A wheeled food machine stands on two side members, left and right, joined by cross rails at 0 and +377 mm. This is the side member. Positions are measured along it from the machine's pivot axis, front negative.

- Posts, 50 mm square, stand on it at 0 and, at the rear, at +380 mm; on the right side another stands at -290 mm.
- Castor pads, 50 mm wide, sit below it at -287 and +377 mm; on the right the rear castor is carried by a neighbouring sill.
- Its ends are closed by 3 mm plates, whose outer faces lie at -315 and +405 mm.
- Worst load: 2,600 N down at 0, with supports at the two castor positions.
- Wet, salty floor, rinsed daily; no water may collect inside.
- 120 a year.

The member is a beam 664 mm between castors, with its load 287 mm from the front one. Bending is 2,600 x 0.287 x 0.377 / 0.664 = 424 Nm. I use 50 x 50 x 3 mm square tube in stainless 304. Its section modulus is about 8,000 mm³, so the stress is 53 MPa. A 2 mm wall would see 75 MPa and also hold, but 3 mm leaves more for the knocks of thresholds.

The 50 mm width matches the posts, so their walls stand over the tube's walls and the welds run along flush sides. Both ends are sawn square at a length of 714 mm, which leaves 3 mm at each end for the closing plates. There are no holes: everything is welded on, and the closed tube keeps rinse water out. One piece serves left and right. It is passivated with the finished frame.

The model, in CadQuery:

```python
"""Base tube, along x. Its front end is at x = 0, which is -312 mm from the pivot axis."""

import cadquery as cq

TUBE, TUBE_WALL, TUBE_R, TUBE_CAP = 50, 3, 4, 3
FRONT, REAR = -315, 405  # the ends of the side frames

length = REAR - FRONT - 2 * TUBE_CAP

bore = (
    cq.Workplane("YZ")
    .rect(TUBE - 2 * TUBE_WALL, TUBE - 2 * TUBE_WALL)
    .extrude(length)
    .edges("|X")
    .fillet(TUBE_R - TUBE_WALL)
)
tube = (
    cq.Workplane("YZ")
    .rect(TUBE, TUBE)
    .extrude(length)
    .edges("|X")
    .fillet(TUBE_R)
    .cut(bore)
)

result = tube
```
